- Job: carry one of the two guide rails on which a wood router's heavy arm travels.
- Datum: x along the machine from the table's middle, z up from the floor.
- Above: rail seats 70 wide, undersides at z 619.
- Below: cross bars 150 wide, tops at z 219, centred at x −3,200, −2,220, −740, 740 and 2,220.
- Ends: 30 mm end plates, inner faces at x −3,415 and 2,470, each with a 20.5 mm vent hole into the beam.
- Beside: the second rail line runs parallel at 600 mm. Ribs and the drive's rack between them need at least 350 mm clear.
- Load: about 37 kN down on the front line or 20 kN up on the rear one, anywhere along the rail, shared by three runner blocks.
- Sag between supports: under 0.1 mm.
- All joints are welded, and the frame is then stress-relieved.
- 120 a year.

Stiffness decides this part, not strength. The seats and cross bars leave exactly 400 mm of height, so I use all of it: a 200 x 400 x 10 hollow section in S355, 5,885 long.

The widest span is 1,480. With 37 kN in its middle and no help from the neighbouring spans, I = 2.3·10⁸ mm⁴ gives FL³/48EI = 0.05 mm. So short and deep a beam also gives in shear: with 7,600 mm² in its two sides, FL/4GA adds 0.02 mm. That makes 0.07 mm, under the 0.1 allowed. The stress from this bending is only 12 MPa.

The seat stands on the middle of the top wall, so each runner block, with about 12 kN, also bends that wall between the tube's sides, by roughly 0.07 mm and with some 70 MPa. This dip travels with the arm, over the cross bars as well as between them, so it isn't sag between supports, and S355 bears the stress.

At 200 wide, two beams at 600 centres leave 400 between them for ribs and rack. A closed section also resists twisting when the load sits off its middle.

The tube is bought and sawn square at both ends. It needs no holes, since everything is welded to its outside, and the vents in the end plates let its air out in the furnace.

The part in build123d (millimetres):

```python
"""Bed beam. x is the machine's; the underside is drawn at z = 0, and lies 219 above the floor."""

from build123d import *

UP = (0, 0, 1)
RIGHT = (1, 0, 0)
REAR = (0, 1, 0)
BED_X = (-3415, 2470)
BEAM_W, BEAM_H, BEAM_WALL = 200, 400, 10


def pair(size, middle=0):
    return (middle - size / 2, middle + size / 2)


def across(axis, at):
    """The sketch plane square to an axis: its x and y are the other two axes in their order."""
    return Plane.YZ.offset(at) if axis == "x" else Plane.XZ.offset(-at) if axis == "y" else Plane.XY.offset(at)


def sweep_along(face, axis, ends, mode=Mode.ADD):
    extrude(across(axis, ends[0]) * face, ends[1] - ends[0], dir={"x": RIGHT, "y": REAR, "z": UP}[axis], mode=mode)


def rounded(u, v, r):
    with BuildSketch() as sketch:
        with Locations((sum(u) / 2, sum(v) / 2)):
            RectangleRounded(u[1] - u[0], v[1] - v[0], r)
    return sketch.sketch


def hollow(axis, x, y, z, wall):
    """A length of cold-formed hollow section."""
    ends, u, v = {"x": (x, y, z), "y": (y, x, z), "z": (z, x, y)}[axis]
    sweep_along(rounded(u, v, 2 * wall), axis, ends)
    sweep_along(rounded((u[0] + wall, u[1] - wall), (v[0] + wall, v[1] - wall), wall), axis, ends, Mode.SUBTRACT)


with BuildPart() as beam:
    hollow("x", BED_X, pair(BEAM_W), (0, BEAM_H), BEAM_WALL)

result = beam.part
```
